In a scissor lift, the sliding feet are joined by hardened-and-tempered steel bars that slide along a steel channel. Steel on steel would gall, so the bars need a replaceable surface to run on. Eight places a robot, 3,200 a year.

Datum: the scissor's fixed pin for length, the channel's middle for x, the channel floor for height. The foot travels between 238 and 367 mm. The bar is 8 mm thick, from x = 34.5 to 42.5, and its ground lower edge runs 3.1 mm above the floor. At the lowest lift only about 30 mm of the bar's front end is still over this surface.

Cable clips leave free room from 214 to 401 mm in length, but at the rear scissor a bearing block ends it at 395 mm. Cables start at x = 49.8. The floor is 5 mm thick and reached only from above.

Worst load is 1,470 N at one place, at 11 mm/s. There is floor dust, and nobody will oil it.

With 30 mm of bar on the strip and 7.5 mm of shared width, less the screw's countersink, about 180 mm² carries 1,470 N, or 8.2 MPa. At 11 mm/s phosphor bronze bears that against a ground steel edge, and grit beds into it instead of scoring the bar. The strip is the part meant to wear.

It is 3 mm thick and so leaves 0.1 mm under the bar. The length of 170 mm spans the foot's whole travel and fits between the cable clips; it ends at 388 mm, short of the bearing block. The width is 10 mm, from x = 35 to 45, so the bar stays on it and the cables stay clear.

Two M3 countersunk screws, 75 mm either side of the middle, go into threads in the channel's floor. Their heads lie 0.5 mm under the surface, and a worn strip comes off from above. Flush is not enough: both heads lie in the bar's path, so as soon as the bronze wore, the bar would rub on steel. The countersinks are therefore 7.72 mm wide, where 6.72 mm would set the heads flush. M3 screws 8 mm long then end 0.5 mm below the channel's floor, which stands 6 mm off the ground. The strip must be changed once it has worn 0.3 mm: the bar's slot has 0.4 mm over the rear scissor's fixed pin, the gap under the bar takes 0.1 mm of that, and beyond it the bar rubs on the pin. The piece is laser-cut from bronze strip, with 2 mm corners.

The model, in FreeCAD:

```python
"""Wear strip. The origin is the middle of its underside, which lies on the channel's floor at x = 40, 303 from the scissor's fixed pin; y runs along the channel."""

import FreeCAD as App
import Part
from FreeCAD import Vector

STRIP = (10, 170)
STRIP_T = 3
STRIP_SCREWS = [(0, -75), (0, 75)]
HEAD_SINK = 0.5  # keeps the screws' heads clear of the bar until the strip has worn 0.3 and is changed
CLEAR = {3: 3.4, 4: 4.5, 5: 5.5, 6: 6.6, 8: 9, 10: 11}
Z = Vector(0, 0, 1)


def countersinks(piece, m, depth, points, sink=0):
    """Holes for ISO 10642 screws, whose heads lie sink under the surface."""
    head = 1.12 * m + sink
    for p in points:
        # a 90 degree cone narrows by its depth
        piece = piece.cut(Part.makeCylinder(CLEAR[m] / 2, depth, p, -Z))
        piece = piece.cut(Part.makeCone(head, head - depth, depth, p, -Z))
    return piece


def level(points, z):
    return [Vector(*p, z) for p in points]


def pad(size, t, r=3):
    piece = Part.makeBox(size[0], size[1], t, Vector(-size[0] / 2, -size[1] / 2, 0))
    corners = [e for e in piece.Edges if abs(e.CenterOfMass.z - t / 2) < 1e-6]
    return piece.makeFillet(r, corners)


strip = pad(STRIP, STRIP_T, 2)
strip = countersinks(strip, 3, STRIP_T, level(STRIP_SCREWS, STRIP_T), sink=HEAD_SINK)

result = strip
Part.show(result)
```
